Inside a nylon thermocouple connector, each flat blade must be pressed up against a separate signal contact with 2.5 to 9 N, so that friction alone holds the connector on and a hand can still pull it off. Measured from a terminal axis and the floor of a 4.9 mm square pocket round it, the blade enters from a mouth 16.2 mm away and stops 4.2 mm short of the axis, its underside 0.9 mm above the floor and the contact 1.7 mm above; below the blade runs a channel at least 1.2 mm wide, its bottom falling from 0.1 mm below the pocket floor to 1.5 mm below at the mouth. A bush 3.25 mm across, with a 4.5 mm flange, is set on the axis afterwards, rocking can push the blade 0.18 mm lower, the air reaches 100 °C, and 10,000 pieces are needed a year.

The contact carries the signal, so this part can be chosen purely as a spring: hard 301 stainless strip, stamped and bent.

A 4.6 mm square pad with a 3.4 mm hole is clamped under the bush's flange. From it a finger 1.0 mm wide and 0.6 mm thick runs under the blade to a rounded crown. Released, the crown stands 0.54 mm above its working height. With a 10.2 mm lever the force is 3 x 190,000 x 0.018 x 0.54 / 10.2³ = 5.2 N, near the middle of the range.

The finger uses the channel's length because stress falls with the square of length. It works at 5.2 x 10.2 / 0.06 = 880 MPa, and at about 880 x 0.72/0.54 = 1,170 MPa when the blade rocks, which needs testing.

Beyond the crown the tip slopes down at 32°. Even released, its end lies about 0.7 mm below the blade, so the blade rides up over it.

CAD program (CadQuery, mm):

```python
"""Backing spring, drawn as fitted, with the blade holding it down: make it with its crown 0.54 mm higher than drawn.

Its ramp dips into the channel below the blade, so that a blade always rides up over it.
"""

from math import asin, copysign, cos, degrees, radians, sin
import cadquery as cq

STRIP_R = 0.3
SOCKET_H = 8.0
BLADE_Z = 3.4
TERMINAL_X = 16.2
PAD_W = 4.6
SPRING_T, SPRING_W, SPRING_Z, SPRING_R, SPRING_HOLE = 0.6, 1.0, 2.5, 2.4, 3.4
SPRING_ROOT = 2.8
SPRING_ARM = 9.6
RAMP_ANGLE, RAMP_L = 32, 2.0
SPRING_RISE = degrees(asin((BLADE_Z - SPRING_Z - SPRING_T) / SPRING_ARM))
SPRING_LEAF = (SPRING_T, SPRING_W, SPRING_HOLE, SPRING_ROOT, SPRING_R, [(SPRING_RISE, SPRING_ARM), (-SPRING_RISE - RAMP_ANGLE, RAMP_L)])


def leaf(thickness, width, hole, flat, radius, bends):
    """A pierced pad with a finger: flat at first, then bent by each (angle up, straight length after it)."""
    # Both sides of the strip, with a point at each end of every bend
    x, z, heading = -flat, thickness / 2, 0.0
    lower, upper = [(x, 0)], [(x, thickness)]
    for angle, length in bends:
        r = copysign(radius + thickness / 2, angle)
        turned = heading + radians(angle)
        x += r * (sin(heading) - sin(turned))
        z += r * (cos(heading) - cos(turned))
        heading = turned
        dx, dz = thickness / 2 * sin(heading), thickness / 2 * cos(heading)
        for step in (0, length):
            x -= step * cos(heading)
            z += step * sin(heading)
            lower.append((x - dx, z - dz))
            upper.append((x + dx, z + dz))

    profile = cq.Workplane("XZ").moveTo(PAD_W / 2, 0).lineTo(*lower[0])
    for i in range(1, len(lower), 2):
        profile = profile.tangentArcPoint(lower[i], relative=False).lineTo(*lower[i + 1])
    profile = profile.lineTo(*upper[-1])
    for i in range(len(upper) - 2, 0, -2):
        profile = profile.lineTo(*upper[i]).tangentArcPoint(upper[i - 1], relative=False)
    strip = profile.lineTo(PAD_W / 2, thickness).close().extrude(PAD_W / 2, both=True)

    sides = (
        cq.Workplane("XY")
        .center(-(PAD_W + TERMINAL_X) / 2, 0)
        .rarray(1, width + PAD_W, 1, 2)
        .box(TERMINAL_X, PAD_W, 2 * SOCKET_H)
        .edges("|Z")
        .fillet(STRIP_R)
    )
    bore = cq.Workplane("XY").circle(hole / 2).extrude(SOCKET_H, both=True)
    return strip.cut(sides).cut(bore)


result = leaf(*SPRING_LEAF)
```
